A toy quadcopter's slide-in battery pack needs its top closed for good, so that no child reaches the cell. Heights are from the case's rim, upward positive; x/y in mm, y toward the pack's front.

The case is ABS with 1 mm walls. Its rim has outer corners at ±13.9/45.4 (r1.5), ±13.9/−42 (r3) and ±12.8/−54.5 (r1.5). The pack slides under a roof at +1.2. The cell reaches from y −41.4 to 35.6. Its top is at −1.3, and that gap must stay free for swelling.

A circuit board, 25.2 × 7.2, is centred at 0/40.65 with its upper face at −7.6. It rests on ledges near its ends, and nothing yet stops it lifting when someone levers the charging plug. A connector, 10 × 6.8 and 6.4 high, stands in the middle of it, and leads are soldered at ±9.8/38.85 and 5.8/42.65.

30,000 packs a year.

The lid is a flat plate with the case's outline. I make it 1 mm thick, which leaves 0.2 mm to the roof and matches the case's wall. ABS like the case lets the two be welded ultrasonically, so that the pack cannot be opened by hand. A flat lid on the flat rim would weld only in patches and could be prised open, so a pointed ridge runs all round its underside, 0.5 mm in from the outline, over the middle of the rim. It is 0.3 mm high, 0.35 mm wide at its foot and 0.05 mm at its crest. Spread over the 1 mm rim, it melts to a film of 0.3 × (0.35 + 0.05) / 2 = 0.06 mm, which still leaves 0.14 mm to the roof. The top edge has a 0.3 mm chamfer that helps it slide in.

Four tongues, 0.8 mm deep, hang inside the rim and hold the lid in place for welding: one 18 mm long at each end, and a short one on each side by the board. The front and side ones sit 0.1 mm from the walls. All stand beyond the cell's ends, so the 1.3 mm over it stays free.

Two posts hold the board down on its ledges. They stand at ±11.4/42.25, clear of the connector and the soldered leads, and reach down the full 7.6 mm; the weld's film leaves the board only 0.06 mm to lift. They are 1.6 mm across at the tip and widen by 1° a side, so the lid draws straight from a two-part mould.

The model, in CadQuery:

```python
"""Battery lid, the way up it lies on the case, whose rim is at z = 38.6 here."""

import math
import cadquery as cq

WALL = 1
DRAFT = 1
PACK_LID_Z, PACK_TOP_Z = 38.6, 39.6
PACK_FRONT_Y, PACK_HALF, PACK_TAPER_Y = 45.4, 13.9, -42
PACK_GRIP_HIGH = (12.8, -54.5)  # half width and y of the end face
PACK_BOARD, PACK_BOARD_Y, PACK_BOARD_Z = (25.2, 7.2, 0.8), 40.65, 30.2
WELD_H, WELD_FOOT, WELD_CREST = 0.3, 0.35, 0.05  # height and widths of the ridge that melts in welding


def tan(degrees):
    return math.tan(math.radians(degrees))


def post(x, y, z_tip, z_root, d):
    """A round boss, d across at its tip and wider toward its root."""
    length = z_root - z_tip
    return cq.Workplane(obj=cq.Solid.makeCone(d / 2, d / 2 + length * tan(DRAFT), length, cq.Vector(x, y, z_tip)))


def rib(x, y, z_tip, z_root, length, width):
    """A rib, length by width at its tip and wider toward its root."""
    height = z_root - z_tip
    growth = 2 * height * tan(DRAFT)
    return (
        cq.Workplane("XY", origin=(x, y, z_tip))
        .rect(length, width)
        .workplane(offset=height)
        .rect(length + growth, width + growth)
        .loft(ruled=True)
    )


def pack_plan(inset=0):
    """The pack's outline at the rim, moved in by inset: it narrows to the grip at its tail."""
    grip_x, grip_y = PACK_GRIP_HIGH
    angle = math.atan2(PACK_HALF - grip_x, PACK_TAPER_Y - grip_y)
    right = [
        (grip_x + inset * (math.tan(angle) - 1 / math.cos(angle)), grip_y + inset),
        (PACK_HALF - inset, PACK_TAPER_Y + inset * math.tan(angle / 2)),
        (PACK_HALF - inset, PACK_FRONT_Y - inset),
    ]
    left = [(-x, y) for x, y in reversed(right)]
    return (
        cq.Sketch()
        .polygon([*right, *left, right[0]])
        .vertices("not (>Y or <Y)")
        .fillet(3)
        .reset()
        .vertices(">Y or <Y")
        .fillet(1.5 - inset)
        .reset()
    )


def weld_ridge():
    """The ridge under the lid, all round above the middle of the case's rim."""
    outside, inside = (
        cq.Workplane("XY", origin=(0, 0, PACK_LID_Z - WELD_H))
        .placeSketch(
            pack_plan((WALL + side * WELD_CREST) / 2),
            pack_plan((WALL + side * WELD_FOOT) / 2).moved(cq.Location((0, 0, WELD_H))),
        )
        .loft(ruled=True)
        for side in (-1, 1)
    )
    return outside.cut(inside)


lid = (
    cq.Workplane("XY", origin=(0, 0, PACK_LID_Z))
    .placeSketch(pack_plan())
    .extrude(PACK_TOP_Z - PACK_LID_Z)
    .faces(">Z")
    .edges()
    .chamfer(0.3)
    .union(weld_ridge())
)

# Tongues locate it for welding, and two posts hold the board down
front, back = PACK_FRONT_Y - WALL, PACK_GRIP_HIGH[1] + WALL
for y in (front - 0.6, back + 0.85):
    lid = lid.union(rib(0, y, PACK_LID_Z - 0.8, PACK_LID_Z, 18, WALL))
for side in (1, -1):
    lid = lid.union(rib(side * (PACK_HALF - WALL - 0.6), PACK_BOARD_Y, PACK_LID_Z - 0.8, PACK_LID_Z, WALL, 4))
    lid = lid.union(post(side * 11.4, PACK_BOARD_Y + 1.6, PACK_BOARD_Z + PACK_BOARD[2], PACK_LID_Z, 1.6))

result = lid
```
